Operators lift a strainer out of a coolant tank by hand, and this lid covers the place. It has to come off without tools and go back the same way.

Sizes in mm, with x from the machine's centre plane toward the near side and y rearward from the tank's front. The opening in the level deck runs from x = -195 to 44 and from y = 343 to 610. Lids of 3 mm sheet lie around it: one ends at y = 327, one begins at x = 60, and one ends at x = -214. Behind, the conveyor's incline leans forward over the lid at 60°; it meets the deck at y = 641. In front there is room to draw the lid forward by 80 once it is raised.

It bears only its own weight, in splashing emulsion. Make 200 a year.

With no tools allowed, the lid simply lies on the deck, and its neighbours keep it in place. It is one flat piece of S235 sheet, 3 mm thick, laser-cut and painted.

Its 270 × 307 mm leave 2 to each neighbouring lid. It overlaps the opening by 14 at the front and near edges, 17 at the far edge and 26 at the rear, so it can't drop in when it shifts by those 2. The rear edge stops at y = 636, about 3 short of the incline.

Since the incline leans over it, the lid can't rise straight up. One finger hole of 24 sits at (-80, 476), about 6 ahead of the lid's middle. The front edge therefore rises first, and the lid is drawn forward over the one in front. At 0.27 × 0.307 × 0.003 × 7850 = 2 kg, one hand is enough. The corners are rounded to 2.

The part in CadQuery (millimetres):

```python
"""Middle lid."""

import cadquery as cq

SHEET = 3
HALF = 212  # half of the incline's width outside; the lid's far edge lies in line with its far side
LID_SEAM_X = 58
LID_SEAM_Y = 327
LID_END = 636
LID_GAP = 2
LID_R = 2
FINGER_D = 24
FINGER_HOLES = {"pump": (14, 254), "middle": (-80, 476), "far": (-298, 587)}

result = (
    cq.Workplane("XY")
    .moveTo(-HALF, LID_SEAM_Y + LID_GAP)
    .box(
        LID_SEAM_X + HALF,
        LID_END - LID_SEAM_Y - LID_GAP,
        SHEET,
        centered=False,
    )
    .edges("|Z")
    .fillet(LID_R)
    .cut(
        cq.Workplane("XY")
        .moveTo(*FINGER_HOLES["middle"])
        .circle(FINGER_D / 2)
        .extrude(SHEET)
    )
)
```
